A small walking robot needs a base that holds its clockwork and lets the 15 g body stand on a table between steps.

Datum: floor z = 0, robot's centre x = y = 0, y fore and aft.

- Tin boots, inside half width × half depth: 9.6 × 11.3 mm at z = 1.0, 10.7 × 12.4 at z = 3.4, 9.7 × 11.1 at z = 7.4. A furrow 0.2 mm deep and 3.6 mm wide runs down the middle, front and back. The boots close round the part last and must hold it.
- Boot rim: z = 0.9, never to touch the table.
- Motor case: 10.0 mm in x and 19.2 in y, underside at z = 3.3. At z = 14.5 it steps in to 15.0 mm in y. It enters from above and must stay down.
- Two feet sweep x = ±6.4, y = ±5.6 below the case.
- A pull on the winder loads the case sideways, with about 11 N reaching this part at z = 9.
- Yearly need: 100,000.

The boots already narrow above and below z = 3.4, so they can do the fastening. I make the frame 20.9 × 24.3 mm at z = 3.3 and taper it both ways to follow the tin. It is moulded in ABS, which can flex for a snap.

Four studs at x = ±7.8, y = ±8.5 reach the floor, 0.9 mm below the rim. A 14 × 13.2 mm opening lets the feet swing.

The case sits on a 1.4 mm floor between four corner guides, 6 mm high. Two of them share the 11 N. At the root that is 5.6 × 6 / (1.8 × 2.35² / 6), about 20 MPa.

Two hooks, 1.1 mm thick, reach over the shoulders. The frame's wall backs them up to z = 5.4, which leaves 9.15 mm free to bend. Springing 0.5 mm over 9.15 mm strains them 1.5 × 1.1 × 0.5 / 9.15² = 0.99 %, which ABS still bears. Slots through the floor let the mould form the undersides of their barbs.

The part in CadQuery (millimetres):

```python
"""Cradle. A base frame that the boot bead shuts in, with four studs, an opening for the feet, four corner guides for the motor and two hooks over its shoulders."""

import math
import cadquery as cq

FURROW_DEEP = 0.2
FURROW_HALF = 1.8
WIND_Z = 19.5
DRAFT = 0.6
LEAD = 0.2
SHUT_OFF = 3  # lean of the edges along which a mould's two halves shut on each other
CASE_X = 5.0
CASE_SHOULDER = -5.0
CASE_BOTTOM = -16.2
CASE_WIDE = 9.6
BEAD_X, BEAD_Y, BEAD_R = 10.45, 12.15, 5.0  # half sizes and corner where the boot bead is widest, 0.1 clear of the tin
BEAD = [(1.5, 0.65), (2.3, 0.2), (3.3, 0), (4.6, 0.2), (5.4, 0.6)]  # height, and how far the bead has drawn in there
FRAME_WALL, FRAME_FLOOR, OPENING_X, OPENING_Y, OPENING_R = 1.6, 1.4, 7.0, 6.6, 0.6
STUD_X, STUD_Y, STUD_ROOT_D, STUD_TIP_D, STUD_R = 7.8, 8.5, 3.0, 1.4, 0.4  # the body stands on these between steps
SEAT_Z, SEAT_PLAY = WIND_Z + CASE_BOTTOM, 0.05
CHANNEL_X, CHANNEL_Y, CHANNEL_W, CHANNEL_T, CHANNEL_H = 7.4, 10.8, 3.7, 1.8, 6.0
SNAP_W, SNAP_T, BARB, BARB_H, BARB_LAND = 5.0, 1.1, 0.55, 1.8, 0.4  # a hook's width is that at its root
BARB_Z = WIND_Z + CASE_SHOULDER + SEAT_PLAY


def level(z):
    return cq.Workplane("XY", origin=(0, 0, z))


def rounded(half_x, half_y, radius):
    """A rectangle with round corners, from its half sizes."""
    return cq.Sketch().rect(2 * half_x, 2 * half_y).vertices().fillet(radius)


def turned(profile):
    """A body of revolution about z through the (radius, z) corners of its outside."""
    points = [(0, profile[0][1]), *profile, (0, profile[-1][1])]
    return cq.Workplane("XZ").polyline(points).close().revolve(360, (0, 0), (0, 1))


lean, foot = math.tan(math.radians(DRAFT)), SEAT_Z - FRAME_FLOOR

sections = [
    rounded(BEAD_X - inset, BEAD_Y - inset, BEAD_R - inset).moved(cq.Location((0, 0, z)))
    for z, inset in BEAD
]
part = cq.Workplane("XY").placeSketch(*sections).loft(ruled=True)
furrows = (
    level(0)
    .rarray(1, 2 * BEAD_Y, 1, 2)
    .rect(2 * FURROW_HALF, 2 * (BEAD[0][1] + FURROW_DEEP))
    .extrude(BEAD[-1][0])
)
part = part.cut(furrows)

pocket = rounded(BEAD_X - FRAME_WALL, CHANNEL_Y - 2 * LEAD, BEAD_R - FRAME_WALL)
for z, way in ((foot, -1), (SEAT_Z, 1)):
    part = part.cut(level(z).placeSketch(pocket).extrude(way * SEAT_Z))

stud = turned([(STUD_TIP_D / 2, 0), (STUD_ROOT_D / 2, foot)]).edges("<Z").fillet(STUD_R)
for x in (-STUD_X, STUD_X):
    for y in (-STUD_Y, STUD_Y):
        part = part.union(stud.translate((x, y, 0)))

part = part.cut(level(0).placeSketch(rounded(OPENING_X, OPENING_Y, OPENING_R)).extrude(SEAT_Z))

channels = (
    cq.Sketch()
    .rarray(2 * CHANNEL_X - CHANNEL_W, 2 * CHANNEL_Y - CHANNEL_T, 2, 2)
    .rect(CHANNEL_W, CHANNEL_T)
    .reset()
    .rect(2 * (CASE_X + SEAT_PLAY), 2 * (CASE_WIDE + SEAT_PLAY), mode="s")
)
part = part.union(level(SEAT_Z).placeSketch(channels).extrude(CHANNEL_H, taper=DRAFT))

inside, back, top = CASE_WIDE + SEAT_PLAY, CASE_WIDE + SEAT_PLAY + SNAP_T, BARB_Z + BARB_H
slope = lean * (BARB_Z - SEAT_Z)
part = part.cut(level(foot).rect(SNAP_W, 2 * (inside + slope)).extrude(FRAME_FLOOR))

hook = (
    cq.Workplane("YZ")
    .polyline([
        (inside + slope, SEAT_Z),
        (back + slope, SEAT_Z),
        (back - lean * BARB_H, top),
        (inside + LEAD, top),
        (inside - BARB, BARB_Z + BARB_LAND),
        (inside - BARB, BARB_Z),
        (inside, BARB_Z),
    ])
    .close()
    .extrude(SNAP_W, both=True)
    .intersect(level(SEAT_Z).rect(SNAP_W, 4 * back).extrude(top, taper=SHUT_OFF))
)
part = part.union(hook).union(hook.mirror("XZ"))

result = part
```
